- Carries one phase, 1600 A at 480 V, from a drawout breaker's sprung fingers to a cable lug.
- Distances run rearward from the front face of a 20 mm insulator, whose window is 10.4 × 100.4 mm. The bar enters it from the front.
- Fingers grip 10 mm of thickness over 100 mm of height. They rest at -57 to -51 and end at -40. They need 15 mm of wipe. At Test they end at -90 and need 20 mm of air.
- An insulating wall fills 300 to 312. It goes on from the rear, then rises 8 mm. Its window is then 10.4 mm wide, from 42.2 below to 58.2 above the bar's centre.
- Lug: two M12 bolts, through the upper holes of a NEMA four-hole pad on the bar, 14.3 mm holes at 44.45. It reaches 134 behind the bar; other cables start at 569.
- Racking: 370 N inward, 150 N outward.
- Fault: 143 kA peak, phases 120 mm apart. A 15 mm insulating brace, its middle at 371, lies round the three phases' bars and lugs and ties them together.
- Indoor, no fans; 360 a year.

The bar must conduct, and also stay put while fingers are forced on and pulled off.

Copper ETP, 110 × 10 mm, is sawn down to 100 mm except at its shoulders, notched, drilled and silver-plated for the contact faces. At the notch it carries 1600/(92 × 10) = 1.7 A/mm².

It runs from -70 to 415, 485 mm in all. The front end leaves 20 mm of air at Test; the rear end keeps the lug 20 mm clear of the other cables. Bevels 4 mm long lead the fingers on and leave the 15 mm of wipe.

Shoulders make the bar 110 mm high just before the insulator. They cannot pass its window, so they take the inward push. An 8 mm notch in the lower edge receives the rear wall's sill and takes the outward pull.

In a fault, 2×10⁻⁷ × 143 000²/0.12 = 34 kN/m acts over 280 mm. wL²/10 gives 267 N m, or 174 MPa at the notch. That is high for copper, so a short-circuit test must confirm it. Behind the wall, the brace keeps the lugged ends from spreading; without it they would bend the notch harder still.

The part in build123d (millimetres):

```python
"""Feeder load bar. y runs rearward, and the insulator's front face, the brief's zero, is at y = 700; z = 0 is the bar's centre."""

from contextlib import nullcontext
from types import SimpleNamespace
from build123d import *
from build123d.topology import SkipClean

WIDE = 762
NARROW = 559
M6 = 6
CELL_WALL_Y = 720
BUS_WALL_Y = 1000
BUS_WALL_T = 12
MAIN = SimpleNamespace(name="Main", width=WIDE, face=434, pitch=200, bar=20, blade=12, finger=8, chute_top=345, pack_h=120, side=300, channel=110, channel_t=6,
                       mask=(258, 478, -16, 8), trip=(-21, -98), close=(-21, -132), flags=[(-16.5, 98), (16.5, 98)], flag_arms=(106, 84), flag_y=(48.5, 54),
                       plate_holes=(1.5, 9.5), clip_holes=(30.5, 31.5), cover_holes=(11.5, 14.5), barrier_holes={"Left": (26.5,), "Right": (13.5, 19.5, 32.5)},
                       plate_z=(-410, -170), barrier_t=4, barrier_top={"Left": 260, "Right": 433}, cover=(215, -166, -15),
                       rack_x=300, rack_z=172, fork_x=338, tail_x=295, base_x=294, base_bolts=(279, (-140, 320)), rail_travel=400)  # 3200 A, charged by motor
FEEDER = SimpleNamespace(name="Feeder", width=NARROW, face=258, pitch=120, bar=10, blade=8, finger=5, chute_top=238, pack_h=70, side=207, channel=100, channel_t=4,
                         mask=(252, 454, 1, 15), trip=(-52, -90), close=(21, -70), flags=[(-46, 23), (-46, -42)], flag_arms=(23, -20), flag_y=(79.5, 78),
                         plate_holes=(4.5, 7.5), clip_holes=(16.5, 17.5), cover_holes=(9.5, 12.5), barrier_holes={"Left": (19.5,), "Right": (14.5, 16.5)},
                         plate_z=(-232, -56), barrier_t=3, barrier_top={"Left": 253, "Right": 253}, cover=(250, -52, 90),
                         rack_x=-31, rack_z=-132, fork_x=207.5, tail_x=197, base_x=196, base_bolts=(183, (-70, 45)), rail_travel=470)  # 1600 A, charged by hand
BAR_H = 100
FINGER_END = 660
INSULATOR_T = 20
STAB_TIP = 630
STAB_BEVEL = (4, 1.5)
BAR_NOTCH, LOAD_SHOULDER, LOAD_SHOULDER_Y = 8, 5, (FINGER_END + 4, CELL_WALL_Y - INSULATOR_T)  # they take the thrust of racking
LOAD_NOTCH = (BUS_WALL_Y - 0.2, BUS_WALL_Y + BUS_WALL_T + 0.2, BAR_NOTCH)
LOAD_ENDS = {"main": 1200, "feeder A": 1260, "feeder B": 1115}
NEMA_PITCH, NEMA_HOLE, NEMA_END = 44.45, 14.3, 22  # NEMA CC 1 four-hole pad
TAP_Y = 760
CUT = Mode.SUBTRACT
WAYS = {"x": (1, 0, 0), "y": (0, 1, 0), "z": (0, 0, 1)}


def across(axis, at):
    return {"x": Plane.YZ.offset(at), "y": Plane.XZ.offset(-at), "z": Plane.XY.offset(at)}[axis]


def push(sketch, axis, amount, mode):
    with SkipClean() if mode == CUT and len(sketch.faces()) > 8 else nullcontext():  # a field of slots leaves no faces to merge
        extrude(sketch, amount, dir=WAYS[axis], mode=mode)


def prism(axis, a, b, corners, mode=Mode.ADD):
    """An extruded outline; a third number rounds that corner."""
    points = [c[:2] for c in corners]
    if sum(p[0] * q[1] - p[1] * q[0] for p, q in zip(points, points[1:] + points[:1])) < 0:
        points.reverse()
    with BuildSketch(across(axis, a)) as outline:
        Polygon(*points, align=None)
        for u, v, radius in (c for c in corners if len(c) == 3):
            fillet(outline.vertices().sort_by_distance((u, v, 0))[0], radius)
    push(outline.sketch, axis, b - a, mode)


def block(x0, x1, y0, y1, z0, z1, mode=Mode.ADD):
    prism("z", z0, z1, [(x0, y0), (x1, y0), (x1, y1), (x0, y1)], mode)


def pads(axis, a, b, w, h, spots=((0, 0),), r=0, mode=Mode.ADD):
    with BuildSketch(across(axis, a)) as outline:
        with Locations(*spots):
            RectangleRounded(w, h, r) if r else Rectangle(w, h)
    push(outline.sketch, axis, b - a, mode)


def rounds(axis, a, b, d, spots=((0, 0),), mode=Mode.ADD):
    with BuildSketch(across(axis, a)) as outline:
        with Locations(*spots):
            Circle(d / 2)
    push(outline.sketch, axis, b - a, mode)


def holes(axis, a, b, d, spots=((0, 0),)):
    rounds(axis, a, b, d, spots, CUT)


def grid(centre, columns, rows, column_pitch, row_pitch):
    return [(centre[0] + (i - (columns - 1) / 2) * column_pitch, centre[1] + (k - (rows - 1) / 2) * row_pitch) for i in range(columns) for k in range(rows)]


def lead_in(thickness, y, bevel, z0, z1, beyond=0):
    """Bevels both sides of a bar's front end."""
    for side in (-1, 1):
        prism("z", z0 - beyond, z1 + beyond, [(side * thickness / 2, y), (side * thickness / 2, y + bevel[0]), (side * (thickness / 2 - bevel[1]), y)], CUT)


def bar_notch(thickness, y0, y1, depth):
    """In a bar's lower edge, astride the plate that it passes."""
    block(-thickness / 2, thickness / 2, y0, y1, -BAR_H / 2, depth - BAR_H / 2, CUT)


def lug_holes(end=0):
    return grid((end - NEMA_END - NEMA_PITCH / 2, 0), 2, 2, NEMA_PITCH, NEMA_PITCH)


size = FEEDER
end = LOAD_ENDS["feeder B"]

with BuildPart() as bar:
    block(-size.bar / 2, size.bar / 2, STAB_TIP, end, -BAR_H / 2, BAR_H / 2)
    pads("y", *LOAD_SHOULDER_Y, size.bar, BAR_H + 2 * LOAD_SHOULDER)
    bar_notch(size.bar, *LOAD_NOTCH)
    lead_in(size.bar, STAB_TIP, STAB_BEVEL, -BAR_H / 2, BAR_H / 2)
    holes("x", -size.bar / 2, size.bar / 2, NEMA_HOLE, lug_holes(end))  # NEMA four-hole pad
    if size is MAIN:
        holes("x", -size.bar / 2, size.bar / 2, M6, [(TAP_Y, 0)])

result = bar.part
```
